- Holds a push button in front of a breaker's latch, so that the front cover carries none of the button's load.
- Datum: the button's axis, at its seat; + toward the operator.
- Button: M22 x 1 thread, held by a ring nut on each side of the seat. The nuts are 27 mm across flats and 5 mm thick.
- Support: the inner face of a 3 mm steel wall, parallel to the axis and 20 mm from it. The wall ends 3 mm behind the seat.
- Two M4 screws come through the wall from outside, 15 mm behind the seat and 10 mm above and below the axis. Their far side cannot be reached with a spanner.
- The cover lies 6 mm in front of the seat.
- Load: 40 N from a finger, 7 mm stroke.
- 3000 a year, indoor.

The seat stands across the axis and the wall along it, so an angle bent once from 2 mm sheet joins them. S235, laser cut and zinc plated, is enough: 40 N × 20 mm over the 34 mm wide bend give about 35 MPa.

The seat has a 22.5 mm hole. Both ring nuts can be shifted along the thread, which sets how far the button's rod reaches to the latch. A nut measures 31 mm over its corners. The flange's inner face lies 18 mm from the axis, but the bend's 2 mm inner radius begins at 16 mm. The rear nut therefore turns with only 0.4 mm to spare, or 0.16 mm with the button pushed over in its hole, and the bend must be no rounder than drawn. The free edge at 17 mm still supports the nut fully.

The flange reaches 23 mm back. Its two 5.4 mm holes take self-clinching M4 nuts, because nobody can hold a loose nut there. The free corners have a 4 mm radius. The same piece serves on either wall when turned over.

The model, in OpenSCAD:

```openscad
// Button bracket. Holds a button (22.5 mm hole) on the wall (the cheek) that carries its latch (the pawl); a ring nut on each face sets the rod. The button's axis is z.

$fn = 96;

CHEEK_Y = 70;
PAWL_Y = 50;
BUTTON_HOLE = 22.5;
BUTTON_SEAT_X = 295;
BUTTON_BRACKET_T = 2;
BUTTON_BRACKET_H = 34;
BUTTON_SCREW_X = 280;
BUTTON_SCREW_PITCH = 20;
CLINCH_HOLE = 5.4;
CORNER_R = 4;
eps = 0.01;

cheek = CHEEK_Y - PAWL_Y;
free = -BUTTON_BRACKET_H / 2;
screw = BUTTON_SCREW_X - BUTTON_SEAT_X;

function polar(r, angle, about = [0, 0]) = about + r * [cos(angle), sin(angle)];

// The section of the bent sheet, x across and z up; the inner radius is t.
module folded(t) {
    bend = [cheek - 2 * t, -2 * t];
    steps = $fn / 4;
    polygon(concat(
        [[cheek, screw - 8]],
        [for (i = [0 : steps]) polar(2 * t, 90 * i / steps, bend)],
        [[free, 0], [free, -t]],
        [for (i = [0 : steps]) polar(t, 90 - 90 * i / steps, bend)],
        [[cheek - t, screw - 8]]
    ));
}

// Cutter that rounds a corner at the origin, with the metal towards +x and +y.
module corner(r, h) {
    linear_extrude(h)
        difference() {
            translate([-eps, -eps]) square(r + eps);
            translate([r, r]) circle(r);
        }
}

difference() {
    rotate([90, 0, 0])
        linear_extrude(BUTTON_BRACKET_H, center = true)
            folded(BUTTON_BRACKET_T);

    // Rounded corners at the free ends of the seat and the flange
    for (s = [0, 1]) mirror([0, s, 0]) {
        translate([free, -BUTTON_BRACKET_H / 2, -BUTTON_BRACKET_T - eps])
            corner(CORNER_R, BUTTON_BRACKET_T + 2 * eps);
        translate([cheek - BUTTON_BRACKET_T - eps, -BUTTON_BRACKET_H / 2, screw - 8])
            rotate([90, 0, 90])
                corner(CORNER_R, BUTTON_BRACKET_T + 2 * eps);
    }

    // Button hole
    translate([0, 0, -BUTTON_BRACKET_T - eps])
        cylinder(d = BUTTON_HOLE, h = BUTTON_BRACKET_T + 2 * eps);

    // Clinch holes
    for (s = [-1, 1])
        translate([cheek - BUTTON_BRACKET_T - eps, s * BUTTON_SCREW_PITCH / 2, screw])
            rotate([90, 0, 90])
                cylinder(d = CLINCH_HOLE, h = BUTTON_BRACKET_T + 2 * eps);
}
```
